This is the fixed foot of a small six-axis arm; we need 400 a year. Datum: the waist axis, z up from the underside, x forward.

- Four M8 bolts into 25 mm posts at (±102.5, ±80).
- Waist reducer, face at z = 62: 90 mm output with 60 mm pilot, twelve M4 threads on a 77 mm circle and a 3 mm clocking pin at radius 38.5. Its 115 mm case turns above z = 82, and the heads of the case's screws turn with it, down to z = 78 and out to radius 54.5. The threads must be reached from below.
- A 28 mm cable tube on the axis.
- The shoulder turns above z = 103, and outside radius 91 above z = 80. A 26 mm buffer hangs from it at radius 72, down to z = 91, and must be stopped 1° beyond ±160°.
- A 180 × 44 connector plate at x = -179, centred at z = 48.

Peak loads are 85 N m about the axis and 180 N m tilting. Coolant runs down the outside.

Feet, deck, cable room and stop are wanted in one stiff piece. A356, sand cast with cores, gives the hollow shape at 400 a year without a die. Side walls are 8 mm at the foot and, with 1.2° of draft outside, 6.5 mm under the top; the rear wall is 5 mm once milled.

The reducer sits on a 12 mm deck, held all round. At 85 N m each of the twelve screws takes 85/(0.0385 × 12) = 184 N, well within an M4's friction. A 150 mm hatch below lets a key reach them.

A kerb, 177 mm across at its root, rises to z = 102, inside the turning shoulder and 1 mm under it, so splashes run off outside. A groove in it gives the buffer its way and leaves about 2.5 mm of kerb outside. The lug left standing at the rear is about 20 mm thick and takes 85/0.072 = 1,180 N from the motor's peak torque. A run-in at the waist's full 150°/s is far harder: the stretched arm, at an estimated 4 kg m², brings 4 × 2.62²/2 = 13.7 J, and if the buffer gives 1.5 mm the blow peaks near 2 × 13.7/0.0015 = 18,300 N. Half-way up the 12 mm groove, that bends the lug's 28 × 20 mm section to 18,300 × 6/(28 × 20²/6) = 59 MPa, under even as-cast A356's yield of about 80 MPa.

The rear bolts go down through walled shafts, apart from the wiring, which open under the cable room, 8 mm above the feet; the front ones are outside the rounded nose. Seats, feet, joint faces and the groove are milled, and the casting is painted.

The part in CadQuery (millimetres):

```python
"""Base."""

import math
import cadquery as cq

OVERRUN = 1  # degrees from the controller's limit to where the stop's buffer touches
FOOT_X, FOOT_Y, FOOT_H = 102.5, 80, 12
CAST_DRAFT = 1.2
STOCK = 2
BASE_R, BASE_HALF, BASE_REAR, BASE_H, BASE_WALL = 122, 103, -179, 76, 8
BOX_FRONT, BOX_UNDER = -88, 20  # the connector box overhangs the rear feet
J1_SEAT, J1_DECK, J1_WELL, KERB_D, KERB_TOP, HATCH_D, HATCH_SEAT = 62, 50, 98, 177, 102, 150, 6.5
WAIST_TUBE_D = 28
TOOLING_LAND = 16
TOOLING_SUNK = 4.5
ZERO_PIN, DOWEL_D = 4, 3
J1_RANGE = 160
J1_PILOT, J1_OUT_PCD, J1_OUT_SCREWS, J1_CASE = 60, 77, 12, 115
STOP_R, STOP_BUFFER, STOP_LENGTH = 72, 26, 12
PITCH = {4: 0.7}
CLEAR = {4: 4.5, 6: 6.6, 8: 9}
LEAD_IN = 0.5
X, Y, Z = cq.Vector(1, 0, 0), cq.Vector(0, 1, 0), cq.Vector(0, 0, 1)


def tan(a):
    return math.tan(math.radians(a))


def polar(r, a):
    return r * math.cos(math.radians(a)), r * math.sin(math.radians(a))


def rod(at, way, d, length, draft=0):
    """A cylinder from a point along a direction; with draft it narrows on the way."""
    if draft:
        return cq.Solid.makeCone(d / 2, d / 2 - length * tan(draft), length, cq.Vector(at), way)
    return cq.Solid.makeCylinder(d / 2, length, cq.Vector(at), way)


def pad(at, size, r, height, draft=0):
    """A rectangle with round corners, drawn upward."""
    outline = cq.Sketch().rect(*size).vertices().fillet(r)
    return cq.Workplane("XY", origin=at).placeSketch(outline).extrude(height, taper=draft)


def block(xs, ys, zs):
    """A box between limits."""
    return cq.Workplane("XY", origin=(xs[0], ys[0], zs[0])).box(xs[1] - xs[0], ys[1] - ys[0], zs[1] - zs[0], centered=False)


def base_plan(inset=0, rear=BASE_REAR - STOCK - 1):
    half, r = BASE_HALF - inset, BASE_R - inset
    x = math.sqrt(r * r - half * half)
    return (
        cq.Sketch()
        .segment((x, half), (rear + inset, half))
        .segment((rear + inset, -half))
        .segment((x, -half))
        .arc((x, -half), (r, 0), (x, half))
        .assemble()
        .vertices(">X")
        .fillet(20 - inset)
        .reset()
        .vertices("<X")
        .fillet(6)
        .reset()
    )


def bored(z, d, depth):
    """A seat on the J1 axis with a lead-in, upward or (with a negative depth) downward."""
    r, lead = d / 2, math.copysign(LEAD_IN, depth)
    return (
        cq.Workplane("XZ")
        .polyline([(0, z), (r + LEAD_IN, z), (r, z + lead), (r, z + depth), (0, z + depth)])
        .close()
        .revolve(360, (0, 0, 0), (0, 1, 0))
    )


def drilled(spots, z, d, height):
    """Upright holes from a level upward."""
    return cq.Workplane("XY", origin=(0, 0, z)).pushPoints(spots).circle(d / 2).extrude(height)


def circle_of(pcd, count, start=0):
    return [polar(pcd / 2, start + 360 * k / count) for k in range(count)]


FRONT_FEET = [(FOOT_X, FOOT_Y), (FOOT_X, -FOOT_Y)]
REAR_FEET = [(-FOOT_X, FOOT_Y), (-FOOT_X, -FOOT_Y)]
SOCKET_Z, HATCH_PLATE_D = 48, 176  # rear sockets and bottom hatch
J1_ZERO_Z = 95
TOOLING = circle_of(50, 4)

feet = (
    pad((FOOT_X - 12, FOOT_Y + 5.5, -STOCK), (50, 38), 8, FOOT_H + STOCK, CAST_DRAFT)
    .mirror("YZ", union=True)
    .mirror("XZ", union=True)
)

# outside
outside = (
    cq.Workplane("XY", origin=(0, 0, -STOCK))
    .placeSketch(base_plan())
    .extrude(BASE_H + STOCK, taper=CAST_DRAFT)
    .faces(">Z")
    .edges()
    .fillet(2)
)
kerb_h = KERB_TOP + STOCK - BASE_H
outside = (
    outside
    .union(rod((0, 0, BASE_H - 1), Z, KERB_D, kerb_h + 1, CAST_DRAFT))  # the kerb stands up inside the skirt and keeps splashes out
    .cut(rod((0, 0, KERB_TOP + STOCK), -Z, KERB_D - 22, kerb_h, 3))
    .edges("%CIRCLE")
    .filter(lambda e: 60 < e.radius() < 100 and e.Center().z < KERB_TOP - 1)
    .fillet(3)
    .union(pad((1 - STOP_R, 0, BASE_H - 1), (32, 40), 8, kerb_h + 1, CAST_DRAFT))  # the waist's stop lug
    .cut(rod((0, 0, BASE_H), -Z, J1_WELL - 2 * STOCK, BASE_H - J1_SEAT - STOCK, 3))
    .union(feet)
    .union(pad((-24, -BASE_HALF, -STOCK), (48, 8), 2, 11, CAST_DRAFT))  # locating edge
)

# room
room = (
    cq.Workplane("XY", origin=(0, 0, FOOT_H))
    .placeSketch(base_plan(BASE_WALL))
    .extrude(BASE_H - BASE_WALL - FOOT_H)
    .cut(block((BASE_REAR - 10, BOX_FRONT + BASE_WALL), (-120, 120), (0, BOX_UNDER + BASE_WALL)))
    .faces(">Z")
    .edges()
    .fillet(3)
)
for x, y in REAR_FEET:  # the rear bolts go down through shafts of their own, shut off from the wiring
    room = room.cut(pad((x, y + math.copysign(8, y), 0), (26, 42), 12, BASE_H))
for z, d, height in ((J1_DECK - STOCK, 124, 30), (J1_DECK + 10, KERB_D + 10, 20)):  # the deck holds the reducer all round
    room = room.cut(cq.Workplane("XY", origin=(0, 0, z)).circle(d / 2).extrude(height).edges("%CIRCLE").fillet(3))
for x, y in TOOLING:
    room = room.union(rod((x, y, J1_DECK + TOOLING_SUNK), -Z, TOOLING_LAND - 1, 10, -3))
room = room.union(rod((0, 0, -5), Z, HATCH_D, 20)).union(
    block((BASE_REAR - 10, BASE_REAR + 10), (-71, 71), (SOCKET_Z - 16, SOCKET_Z + 16)).edges("|X").fillet(5)
)
under = block((BASE_REAR - 10, BOX_FRONT), (-120, 120), (-5, BOX_UNDER)).cut(feet)

body = outside.cut(room).cut(under)

# underside, hatch, bottom plate and bolts
body = (
    body
    .cut(block((-122, 128), (-110, 110), (-STOCK - 1, 0)))
    .cut(rod((0, 0, 0), Z, HATCH_PLATE_D + 1, HATCH_SEAT))
    .cut(drilled(circle_of(HATCH_PLATE_D - 13, 4, 45), HATCH_SEAT, 4, FOOT_H - HATCH_SEAT))
    .cut(drilled(FRONT_FEET + REAR_FEET, 0, CLEAR[8], FOOT_H + 1))
)

# deck and tube
body = body.cut(rod((0, 0, J1_DECK - STOCK - 1), Z, 130, STOCK + 1))
body = body.cut(bored(J1_DECK, WAIST_TUBE_D, J1_SEAT - J1_DECK + STOCK + 1))

# tie and bond
for x, y, depth in ((-50, 20.5, 8), (-45, -32, 9)):
    body = body.cut(rod((x, y, J1_DECK), Z, 4, depth))
    body = body.cut(rod((x, y, J1_DECK), Z, 4 - PITCH[4], depth + 3 * PITCH[4]))

# top and case room
body = body.cut(rod((0, 0, KERB_TOP), Z, KERB_D + 2, STOCK + 1))
body = body.cut(rod((0, 0, KERB_TOP), -Z, J1_CASE + 3, KERB_TOP - BASE_H - 1))

# stop way
width = STOP_BUFFER + 1
reach = J1_RANGE + OVERRUN - math.degrees((width - STOP_BUFFER) / 2 / STOP_R)
outer, inner = STOP_R + width / 2, STOP_R - width / 2
(ox, oy), (ix, iy) = polar(outer, reach), polar(inner, reach)
(cx, cy), (tx, ty) = polar(STOP_R, reach), polar(width / 2, reach + 90)
body = body.cut(
    cq.Workplane("XY", origin=(0, 0, KERB_TOP))
    .moveTo(ox, -oy)
    .threePointArc((outer, 0), (ox, oy))
    .threePointArc((cx + tx, cy + ty), (ix, iy))
    .threePointArc((inner, 0), (ix, -iy))
    .threePointArc((cx + tx, -cy - ty), (ox, -oy))
    .close()
    .extrude(-STOP_LENGTH)
)

# well, output seat, output, output dowel and tooling
body = (
    body
    .cut(rod((0, 0, J1_SEAT), Z, J1_WELL, BASE_H + 1 - J1_SEAT))
    .cut(bored(J1_SEAT, J1_PILOT, -2.5))
    .cut(drilled(circle_of(J1_OUT_PCD, J1_OUT_SCREWS, 180 / J1_OUT_SCREWS), J1_DECK, CLEAR[4], J1_SEAT - J1_DECK))
    .cut(rod((J1_OUT_PCD / 2, 0, J1_DECK), Z, DOWEL_D, J1_SEAT - J1_DECK))
    .cut(drilled(TOOLING, J1_DECK - STOCK, CLEAR[6], J1_SEAT - J1_DECK + 2 * STOCK))
)

# zero, bolt ways and bolt faces
body = (
    body
    .cut(rod((-KERB_D / 2, 0, J1_ZERO_Z), X, ZERO_PIN, (KERB_D - J1_CASE - 3) / 2))
    .cut(drilled(REAR_FEET, FOOT_H - 1, 16, BASE_H - FOOT_H + 2))
    .cut(drilled(FRONT_FEET, FOOT_H - 1, 16, STOCK + 1))
)

# rear and connector plate
body = body.cut(block((BASE_REAR - STOCK - 1, BASE_REAR), (-107.5, 107.5), (SOCKET_Z - 33, SOCKET_Z + 33)))
body = body.cut(
    cq.Workplane("YZ", origin=(BASE_REAR, 0, SOCKET_Z)).rarray(164, 26, 2, 2).circle(4 / 2).extrude(7)
)

# datum and earth
body = (
    body
    .cut(block((-54, 6), (-BASE_HALF - 2 - STOCK - 1, -BASE_HALF - 2), (-6, 14)))
    .cut(rod((-130, 2 - BASE_HALF - STOCK - 1, 35), Y, 10, STOCK + 1))
    .cut(rod((-130, 2 - BASE_HALF, 35), Y, 4, 7))
)

result = body
```
